A balance's lever hangs on two thin flexure strips, and this part joins the lever to them. Heights are from the pivot axis. The strips lie in one upright plane, the pivot plane.

- Strips: 19 mm either side of the centre, clamped to the part 5 mm below the axis by M2.5 screws from the front. They must stay in tension.
- The fixed overhang that holds their upper ends begins 2 mm above the axis. Between its two halves is a gap 29 mm wide.
- The lever's shoulder, 21 mm wide and milled to suit, bolts on from behind with M2.5 screws 7 mm either side of the centre, 5 mm above the axis. They reach in 5 mm.
- The lever's nose, 7 mm wide, runs forward through the part, its underside 2 mm above the axis.
- Overload: 16 N down, shared by both strips.
- Not magnetic, and light. Yearly number: 3,000.

For the strips to hang in tension, their lower ends must be on the moving side. So the part has to reach under the overhang on both sides and still come up between its halves to meet the lever.

That gives an upside-down T with a slot in its top. The crossbar is 46 mm wide and 6 mm high, and its top is 2 mm below the axis, as far as the overhang is above it. The bend therefore falls in the middle of a 4 mm gap. The upright part is 21 mm wide and clears the overhang by 4 mm on each side. Its slot is 7.8 mm wide and leaves 0.4 mm beside the nose and 0.8 mm under it.

A thickness of 5.5 mm gives the lever's screws their full 5 mm of thread. Stress is slight: 8 N on an 8.5 mm arm makes about 2 MPa.

6061 aluminium is light and not magnetic. The part is milled from a cut blank, with its four M2.5 holes made from the front.

CAD program (build123d, mm):

```python
"""Pivot bar, drawn lying on its back: y is the height, with the pivot axis at y = 32.

The back, which meets the lever's shoulder, is at z = 0; the front, which carries the strips, is at z = 5.5.
"""

from math import radians, tan
from build123d import *

STRIP_PITCH = 10
PIVOT_X = 19
PIVOT_Z = 32
LEVER_Z = 34
LEVER_T = 6
NOSE_X = 3.5
LEVER_MID = LEVER_Z + LEVER_T / 2
HALF_PITCH = STRIP_PITCH / 2
PIVOT_BAR_T = 5.5
SHOULDER_X = 10.5
BAR_SCREWS = [(s * 7, LEVER_MID) for s in (-1, 1)]
ON_END = (Align.CENTER, Align.CENTER, Align.MIN)
CUT = Mode.SUBTRACT


def pins(places, d, z0, z1, draft=0.0, mode=Mode.ADD, plane=Plane.XY):
    """Round bosses or holes that narrow by their draft from z0 to z1."""
    tip, start = d / 2 - abs(z1 - z0) * tan(radians(draft)), plane.offset(z0)
    turn = (0, 0, 0) if z1 > z0 else (180, 0, 0)
    with Locations(*[start * Pos(x, y) for x, y in places]):
        if draft:
            Cone(d / 2, tip, abs(z1 - z0), rotation=turn, align=ON_END, mode=mode)
        else:
            Cylinder(d / 2, abs(z1 - z0), rotation=turn, align=ON_END, mode=mode)


def both_sides(half):
    return [*half, *[(-x, y) for x, y in reversed(half)]]


PIVOT_HOLES, BAR_HOLES = [[(s * PIVOT_X, PIVOT_Z + dz) for s in (-1, 1)] for dz in (HALF_PITCH, -HALF_PITCH)]


def pivot_bar_plan():
    end, low, top, slot = PIVOT_X + 4, PIVOT_Z - STRIP_PITCH / 2 - 3, LEVER_Z + LEVER_T, NOSE_X + 0.4
    with BuildSketch() as plan:
        Polygon(*both_sides([(end, low), (end, PIVOT_Z - 2), (SHOULDER_X, PIVOT_Z - 2), (SHOULDER_X, top), (slot, top), (slot, LEVER_Z - 0.8)]), align=None)
        fillet(plan.vertices(), 0.6)
    return plan.sketch


with BuildPart() as bar:
    extrude(pivot_bar_plan(), PIVOT_BAR_T, dir=(0, 0, 1))
    pins(BAR_HOLES + BAR_SCREWS, 2.5, 0, PIVOT_BAR_T, mode=CUT)

result = bar.part
```
